A cabinet plinth has telescopic corner legs, and this is the lower, outer half of one. It slides on an upper leg: a 3 mm angle with faces 73 mm (front, along x) and 64 mm (side, along y). Datum: that angle's outer corner, with z up from the underside of this part; right-handed.

Requirements:
- Seven settings. One M6 bolt through each face, 22.5 mm from the corner, crosses at z 175, 150 and so on down to 25.
- Rail bolts stand 125 mm above the height bolts, with heads 14.2 mm across on the upper leg's outside. Those at x 64 and y 55 stay in. Those 22.5 mm from the corner can be taken out and put back through this part.
- At the lowest setting the cabinet's base is at z 200.
- An M8 levelling foot below pushes up with 2.45 kN. Its rivet nut needs a hexagon hole 11 mm across flats and has a 16 mm flange.
- Indoors, dry. Quantity: 3,000 a year.

I fold this leg from 3 mm galvanised S350GD+Z275 (listed as DX51D), punched flat on the turret, with a sole bent from the front face. The sole reaches under the side face's end, 0.2 mm clear, so the foot's push goes into two walls.

The foot sits close to the corner, 16 mm from the side's outer face and 17.5 mm from the front's. That keeps the hexagon two thicknesses from the bend and brings the nut's flange within 3.5 mm of it, so the sole has little to bend.

Seven 7 mm holes in each face give the settings. The two highest also take the rail's corner bolts at the two lowest settings. The outer rail bolts cannot be taken out, so the top 64 mm of each face is cut back by 19 mm. That clears their heads by 2.9 mm sideways, and the shoulder stays 17 mm below them at the lowest setting. At 190 mm long, the leg then ends 10 mm under the cabinet.

The model, in CadQuery:

```python
"""Lower leg LH. The origin is its own outer corner, 3 mm outside the brief's datum in x and in y."""

import math

import cadquery as cq

SEAM = 0.5  # between folded edges
TIP = 2  # chamfer on the sole's free corner
LEG_T = 3  # set by the cabinet's rated load
LEG_FRONT, LEG_SIDE = 73, 64  # faces of the upper leg; the lower leg wraps round it
LOWER_L = 190
STEP, HOLES = 25, 7
COLUMN = 22.5  # from the upper leg's corner to its holes
END = 15  # from a leg's open end to its first hole
NECK_W, NECK_L = 19, 64  # cut from the lower leg's top, to pass the outer rail bolts
CHAMFER = 5
RELIEF = 2 * LEG_T + SEAM  # square relief where a leg's two bends meet
BED = 0.2  # the sole lies under the end of the side face, and beds on it under load
BOLT_HOLE = 7
BUSH_AF = 11
FOOT_X = 16  # from the lower leg's side face
FOOT_Y = 4 * LEG_T + BUSH_AF / 2  # from its front face: the hole stays two thicknesses from the bend


def angle_section(workplane, a, b, t):
    """A strip folded once, with its outer corner at the origin."""
    return (
        workplane.moveTo(2 * t, 0)
        .lineTo(a, 0)
        .lineTo(a, t)
        .lineTo(2 * t, t)
        .tangentArcPoint((t, 2 * t), relative=False)
        .lineTo(t, b)
        .lineTo(0, b)
        .lineTo(0, 2 * t)
        .tangentArcPoint((2 * t, 0), relative=False)
        .close()
    )


def leg_body(front, side, length):
    """An angle that rises from a plate folded off its front face."""
    angle = angle_section(
        cq.Workplane("XY").workplane(offset=RELIEF), front, side, LEG_T
    ).extrude(length - RELIEF)
    plate = (
        angle_section(cq.Workplane("YZ").workplane(offset=RELIEF), side, RELIEF, LEG_T)
        .extrude(front - RELIEF)
        .edges("|Z and >X and >Y")
        .chamfer(TIP)
    )
    # The plate reaches under the side face, which ends just clear of it
    reach = cq.Workplane("XY", origin=(SEAM, RELIEF, 0)).box(
        RELIEF, side - RELIEF, LEG_T, centered=False
    )
    side_end = cq.Workplane("XY", origin=(0, RELIEF, LEG_T + BED)).box(
        LEG_T, side - RELIEF, RELIEF, centered=False
    )
    return angle.union(plate).union(reach).union(side_end)


def lower_holes():
    """Holes in either face of the lower leg: from the corner, from the sole, diameter."""
    return [(COLUMN + LEG_T, LOWER_L - END - i * STEP, BOLT_HOLE) for i in range(HOLES)]


front, side = LEG_FRONT + LEG_T, LEG_SIDE + LEG_T
leg = leg_body(front, side, LOWER_L)
for plane, face in (("XZ", front), ("YZ", side)):
    # The neck, with a chamfer at its top and at its shoulder
    cutter = (
        cq.Workplane(plane)
        .polyline(
            [
                (face - NECK_W - CHAMFER, LOWER_L),
                (face - NECK_W, LOWER_L - CHAMFER),
                (face - NECK_W, LOWER_L - NECK_L),
                (face - CHAMFER, LOWER_L - NECK_L),
                (face, LOWER_L - NECK_L - CHAMFER),
                (face, LOWER_L),
            ]
        )
        .close()
    )
    for along, z, d in lower_holes():
        cutter = cutter.moveTo(along, z).circle(d / 2)
    leg = leg.cut(cutter.extrude(LEG_T, both=True))

foot_hole = (
    cq.Workplane("XY")
    .moveTo(FOOT_X, FOOT_Y)
    .polygon(6, BUSH_AF / math.cos(math.pi / 6))
    .extrude(LEG_T)
)

result = leg.cut(foot_hole)
```
